Design the rear mounting plate for a drone's suction unit. The datum lies midway between the two struts that carry it; x points forward, in mm.

- Struts: upright 10 mm aluminium tubes at (0, ±18), welded to the underside.
- Suction unit: a flat foot, 36 x 20, centred at (22, 0), held from below by M4 screws at x = 12 and 32. The front mounting takes up the frame's scatter; this one locates.
- Also carried: the fan's speed controller, 40 x 22 x 11, centred at x = 64 on top, and a radio receiver, 22 x 13 x 5, at x = 50 underneath. The controller is also strapped down.
- A round duct passes close behind, so nothing may reach beyond x = -8.
- Load: 65 N vertically at the foot, at touchdown.
- Outdoor use, ten a year.

One flat part can do both jobs: a pad over the struts and a tongue for the electronics. Laser-cut 5052 needs no tooling and welds to the struts.

The pad is 40 x 54 mm. Its rear edge stands 7 mm behind the struts' axes, which leaves 2 mm outside each tube for the weld and keeps clear of the duct. The tongue is 22 mm wide, the controller's own width, so a cable tie can pass round both. It ends just past the controller.

The suction unit's foot sits 22 mm ahead of the struts, so the plate bends there: 65 N × 22 mm is 1.4 N m. Over a section 54 wide and 2 thick (36 mm³) that is 40 MPa, so 2 mm is enough even beside a weld.

The two M4 holes are plain 4.5 mm rounds, because this end locates the unit. The pad's outer corners have a 6 mm radius, and the corners where the tongue joins have 3 mm.

CAD program (CadQuery, mm):

```python
"""Rear saddle. The origin is the middle of the pad's underside, 13 mm ahead of the midpoint between the struts."""

import cadquery as cq

M4_CLEAR = 4.5
DECK_CORNER = 3
SADDLE_L = 40
SADDLE_W = 54
SADDLE_T = 2
SADDLE_CORNER = 6
SADDLE_SCREWS = 20
TONGUE_L, TONGUE_W = 73, 22
REAR_PAD_AHEAD = 9  # from the pad's middle forward to the centre of the suction unit's foot

# carries the fan's controller and receiver
tongue = cq.Workplane("XY").box(TONGUE_L, TONGUE_W, SADDLE_T, centered=(False, True, False))

saddle = (
    cq.Workplane("XY")
    .box(SADDLE_L, SADDLE_W, SADDLE_T, centered=(True, True, False))
    .edges("|Z")
    .fillet(SADDLE_CORNER)
    .union(tongue)
    .edges("|Z")
    .filter(lambda e: abs(e.Center().y) < TONGUE_W / 2 + 0.1)
    .fillet(DECK_CORNER)
    .faces(">Z")
    .workplane(origin=(REAR_PAD_AHEAD, 0, 0))
    .rarray(SADDLE_SCREWS, 1, 2, 1)
    .hole(M4_CLEAR)
)

result = saddle
```
